This shell joins an underwater vehicle's tail to its host hull and keeps 30 bar of seawater out of the dry bay; 30 are needed a year. With z counted aft from the end of the joint's spigot, the host meets it at z 18, 324 mm outside, with twelve M8 screws on a 307 mm circle from 15° and a 6 mm pin at 90°; inside, a 289.9 mm spigot and bulkhead flange reach z 66, where twelve M8 screws on a 267 mm circle (one at 5°, the rest at 30° steps from 30°) hold them and the sea presses aft with 147 kN, and the bulkhead's 249.9 mm plug carries O-rings at z 73 and 81.5. At z 211 the next shell, 279 mm outside, enters with a 249.9 mm O-ringed spigot, ten M6 screws on a 265 mm circle from -90° and a 5 mm dowel at 108° on a 263 mm circle.

The outside has to flow smoothly from 324 to 279 mm, while both plugs want the same straight bore. I therefore run one 250 mm bore from z 66 to the aft face and let the wall vary. It is thinnest at the aft end, 14.5 mm, where the hoop stress is 2 × 3 × 139.5² / (139.5² - 125²) = 30 MPa.

A 290 mm counterbore ends in a ledge at z 66. It takes the bulkhead's 147 kN at about 10 MPa.

The O-rings enter over 30° leads, 2 mm long, at both ends of the bore. Threads are blind, so none opens a leak path: M8 16 deep in the rim, M8 20 deep in the ledge and M6 14 deep aft.

6061-T6 is light and takes anodising and paint against seawater. Turning from a ring, then drilling, needs no pattern at 30 a year and wastes less than solid stock.

The part in build123d (millimetres):

```python
"""Front shell."""

import math
from build123d import *

def circle_of(count, radius, start=0.0):
    """Places evenly spaced on a circle."""
    turns = [math.radians(start + 360 * k / count) for k in range(count)]
    return [(radius * math.cos(t), radius * math.sin(t)) for t in turns]


def keyed_circle(count, radius, start=0.0):
    """A bolt circle whose first hole stands 5 degrees on, so that its pieces fit one way only."""
    return circle_of(1, radius, start + 5) + circle_of(count, radius, start)[1:]


DOWEL_GRIP = 0.02
REAM_CLEAR = 0.6
FINE_EDGE = 0.3
SEAL_LEAD = (2, 1.15)
PITCH = {2.5: 0.45, 3: 0.5, 4: 0.7, 5: 0.8, 6: 1, 8: 1.25, 10: 1.5, 12: 1.75, 20: 2.5}
HULL_D = 324
RIM_Z = 18
FRONT_SEAM_Z = 211
STOCK_Z = 295
REAR_SEAM_Z = 424
FRONT_PROFILE = ((HULL_D / 2, RIM_Z), (159.8, 78), (155.2, 133))
MIDDLE_PROFILE = ((139.5, FRONT_SEAM_Z), (118.5, STOCK_Z), (81.3, REAR_SEAM_Z))
SEAM_EDGE = 0.6
JOINT_D = 290
JOINT_SCREWS = keyed_circle(12, 133.5)
HOST_HOLES, HOST_THREAD, HOST_PIN = circle_of(12, 153.5, 15), 16, circle_of(1, 153.5, 90)
HULL_BORE = 250
BULKHEAD_SEAT_Z = 66
SHELL_SCREWS = circle_of(10, 132.5, -90)
SHELL_DOWEL, SHELL_DOWEL_L = circle_of(1, 131.5, 108), 20  # clocks the next shell to the host's pin
CENTRE = [(0, 0)]


def disc(d, z0, z1, at=CENTRE, mode=Mode.ADD):
    with Locations(*[(x, y, (z0 + z1) / 2) for x, y in at]):
        Cylinder(d / 2, abs(z1 - z0), mode=mode)


def bore(d, z0, z1, at=CENTRE):
    disc(d, z0, z1, at, Mode.SUBTRACT)


def turned(*points, mode=Mode.ADD):
    """Revolves a half section of (radius, z) points about z."""
    with BuildSketch(Plane.XZ) as section:
        with BuildLine():
            Polyline(*points, close=True)
        make_face()
    revolve(section.sketch, Axis.Z, mode=mode)


def seal_lead(d, z, way):
    """The 30 degree mouth of a bore that takes a seal; way is +1 if the bore runs up from z."""
    turned((0, z), (d / 2 + SEAL_LEAD[1], z), (d / 2, z + way * SEAL_LEAD[0]), (0, z + way * SEAL_LEAD[0]), mode=Mode.SUBTRACT)


def tap_drill(m, pitch=None):
    return {2.5: 2.05, 8: 6.8}.get(m, m - (pitch or PITCH[m]))


def tapped(m, face, depth, at=CENTRE):
    """Blind threads from the face at that z; depth is negative downward. The drill goes two pitches further."""
    bore(m, face, face + depth, at)
    bore(tap_drill(m), face + depth, face + depth + math.copysign(2 * PITCH[m], depth), at)


def ream_drill(d):
    return math.floor((d - 0.18) * 4) / 4 if d > 13 else round(d - 0.2, 1)


def reamed(d, face, depth, at=CENTRE):
    """Blind fitted holes; the drill goes further than the reamer."""
    bore(d, face, face + depth, at)
    bore(ream_drill(d), face + depth, face + depth + math.copysign(REAM_CLEAR, depth), at)


def break_rims(part, size, *rims):
    """Chamfers the circular edges about z that are given as (diameter, z)."""
    circles = [e for e in part.edges().filter_by(GeomType.CIRCLE) if math.hypot(e.arc_center.X, e.arc_center.Y) < 1e-4]
    chamfer([e for e in circles if any(abs(2 * e.radius - d) < 0.15 and abs(e.arc_center.Z - z) < 1e-3 for d, z in rims)], size)


def break_mouths(d, face, at):
    """Countersinks holes that run up from the face at that z."""
    with Locations(*[(x, y, face + FINE_EDGE / 2) for x, y in at]):
        Cone(d / 2 + FINE_EDGE, d / 2, FINE_EDGE, mode=Mode.SUBTRACT)


def front_flank():
    belly = Edge.make_three_point_arc(*FRONT_PROFILE)
    return [belly, Edge.make_tangent_arc(belly @ 1, belly % 1, MIDDLE_PROFILE[0])]


with BuildPart() as shell:
    with BuildSketch(Plane.XZ):
        with BuildLine():
            add(front_flank())
            Polyline(MIDDLE_PROFILE[0], (0, FRONT_SEAM_Z), (0, RIM_Z), FRONT_PROFILE[0])
        make_face()
    revolve(axis=Axis.Z)
    bore(JOINT_D, RIM_Z, BULKHEAD_SEAT_Z)
    bore(HULL_BORE, BULKHEAD_SEAT_Z, FRONT_SEAM_Z)
    seal_lead(HULL_BORE, BULKHEAD_SEAT_Z, 1)
    seal_lead(HULL_BORE, FRONT_SEAM_Z, -1)
    break_rims(shell, SEAM_EDGE, (HULL_D, RIM_Z), (JOINT_D, RIM_Z), (2 * MIDDLE_PROFILE[0][0], FRONT_SEAM_Z))
    tapped(8, BULKHEAD_SEAT_Z, 20, JOINT_SCREWS)
    tapped(8, RIM_Z, HOST_THREAD, HOST_HOLES)
    reamed(6, RIM_Z, 9, HOST_PIN)
    break_mouths(8, RIM_Z, HOST_HOLES)
    break_mouths(6, RIM_Z, HOST_PIN)
    tapped(6, FRONT_SEAM_Z, -14, SHELL_SCREWS)
    reamed(5 - DOWEL_GRIP, FRONT_SEAM_Z, -SHELL_DOWEL_L / 2, SHELL_DOWEL)

result = shell.part
```
